A furnace of up to 1,500 kg is set down by crane on four slings. At its front left corner, one part has to take a sling and also hold the front edge of the control cabinet. Heights are from the floor; depths run rearward from the front edge of the corner post.

- The post's outer face is flat, from depth 0 to 60. The frame ends at height 1,648.
- Sling eye at about height 1,725. Seen from the front, the sling leans 28° inward.
- Two of the four slings may carry everything: 1,500 × 9.81/2 = 7.4 kN upward on this one.
- Cabinet: about 80 kg, half of it here, on two M10 bolts at depth 99, heights 812 and 1,510. Their nuts lie behind this part.
- The side panel begins at depth 136.
- One per furnace, 15 a year, indoors.

Sling and cabinet both load the same corner, so one strap serves both. It is laser-cut from 6 mm S235, 130 wide, with one bend, and is welded along the post.

The ear leans inward by the sling's 28°, so the pull lies in its plane. The sideways share is 7.4 × tan 28° = 3.9 kN. On an upright ear it would act 77 mm above the frame: 3,900 × 77/(130 × 6²/6) = 385 N/mm², far beyond S235. With the bend only 24 mm above the frame, the same sum gives 120 N/mm².

The eye is 48 mm. The ear tapers from 130 to 104 at its tip, with corners of radius 20.

The width also serves the cabinet. The strap runs 74 mm past the post, and its two 11 mm holes stand 39 mm behind the post's rear edge, where an M10 weld nut has room. The strap starts at the casing's foot, so it reaches both bolts and has a long weld to the post.

The part in build123d (millimetres):

```python
"""Cabinet strap. The front left lifting strap, which also carries the cabinet.

The solid's origin is the middle of its foot, on the post's outer face: height 650, depth 69. x points outward, y to the front, z up.
The y constants run rearward from 6 mm ahead of the post's front edge, so 105 there is depth 99.
"""

import math
from functools import cache
from build123d import *

X, Y, Z = Vector(1, 0, 0), Vector(0, 1, 0), Vector(0, 0, 1)
CUT = Mode.SUBTRACT
UP = (Align.CENTER, Align.CENTER, Align.MIN)
WIDTH, DEPTH = 1300, 1750
LEG_WALL = 4
POST = 60
POST_X = WIDTH / 2 - LEG_WALL - POST / 2
OUTER_X = POST_X + POST / 2
CASE_Z0 = 650
STATION_YS = (480, 905, 1330)  # ribs of the frame
STRAP_W, STRAP_T, STRAP_KNEE, STRAP_LEAN = 130, 6, 1672, 28
STRAP_EAR, STRAP_TIP_W, STRAP_EYE, STRAP_EYE_AT, STRAP_TAPER_AT, STRAP_BEND, STRAP_CORNER = 112, 104, 48, 60, 20, 9, 20
STRAP_YS = (10 + STRAP_W / 2, DEPTH - 10 - STRAP_W / 2)
STANDOFF_YS = (105, STATION_YS[1])
STANDOFF_ZS = (812, 1510)
STANDOFF_BORE = 11


def place(origin, z=Z, x=None):
    """A frame at origin with its z and x axes along the given ways."""
    z = Vector(z)
    return Location(Plane(origin, x_dir=x if x is not None else Z.cross(z) if abs(z.normalized().Z) < 0.999 else X, z_dir=z))


STANDOFFS = [place((-OUTER_X - STRAP_T, y, z), -X) for y in STANDOFF_YS for z in STANDOFF_ZS]


def drill(d, screws, frame, depth):
    """Holes in the piece that stands at frame, from under each screw's head to depth."""
    with Locations(*[frame.inverse() * screw * Pos(0, 0, -depth) for screw in screws]):
        Cylinder(d / 2, depth, align=UP, mode=CUT)


def folded(middle_line, t, r, plane, length):
    """Sheet t thick, folded along middle_line with inside radius r, from plane along its normal."""
    with BuildSketch(plane) as section:
        with BuildLine() as line:
            FilletPolyline(*middle_line, radius=r + t / 2)
        trace(line.edges(), line_width=t)
    extrude(section.sketch, amount=length, dir=plane.z_dir)


@cache
def make_lifting_strap():
    knee, lean = STRAP_KNEE - CASE_Z0, math.radians(STRAP_LEAN)
    tip = (STRAP_T / 2 - STRAP_EAR * math.sin(lean), knee + STRAP_EAR * math.cos(lean))
    ear = Plane((STRAP_T / 2, 0, knee), x_dir=Y, z_dir=(math.cos(lean), 0, math.sin(lean)))
    with BuildPart() as strap:
        folded([(STRAP_T / 2, 0), (STRAP_T / 2, knee), tip], STRAP_T, STRAP_BEND, Plane.XZ.offset(-STRAP_W / 2), STRAP_W)
        with BuildSketch(ear) as waste:
            with Locations((0, STRAP_TAPER_AT + STRAP_EAR / 2)):
                Rectangle(STRAP_W + 20, STRAP_EAR)
            Polygon((-STRAP_W / 2, STRAP_TAPER_AT), (STRAP_W / 2, STRAP_TAPER_AT), (STRAP_TIP_W / 2, STRAP_EAR), (-STRAP_TIP_W / 2, STRAP_EAR),
                    align=None, mode=CUT)
            fillet([v for v in waste.vertices() if abs(v.Y - STRAP_EAR) < 0.1], STRAP_CORNER)
            with Locations((0, STRAP_EYE_AT)):
                Circle(STRAP_EYE / 2)
        extrude(amount=STRAP_T, both=True, mode=CUT)
    return strap.part


with BuildPart() as strap:
    add(make_lifting_strap())
    drill(STANDOFF_BORE, STANDOFFS[:2], place((-OUTER_X, STRAP_YS[0], CASE_Z0), Z, -X), 10)

result = strap.part
```
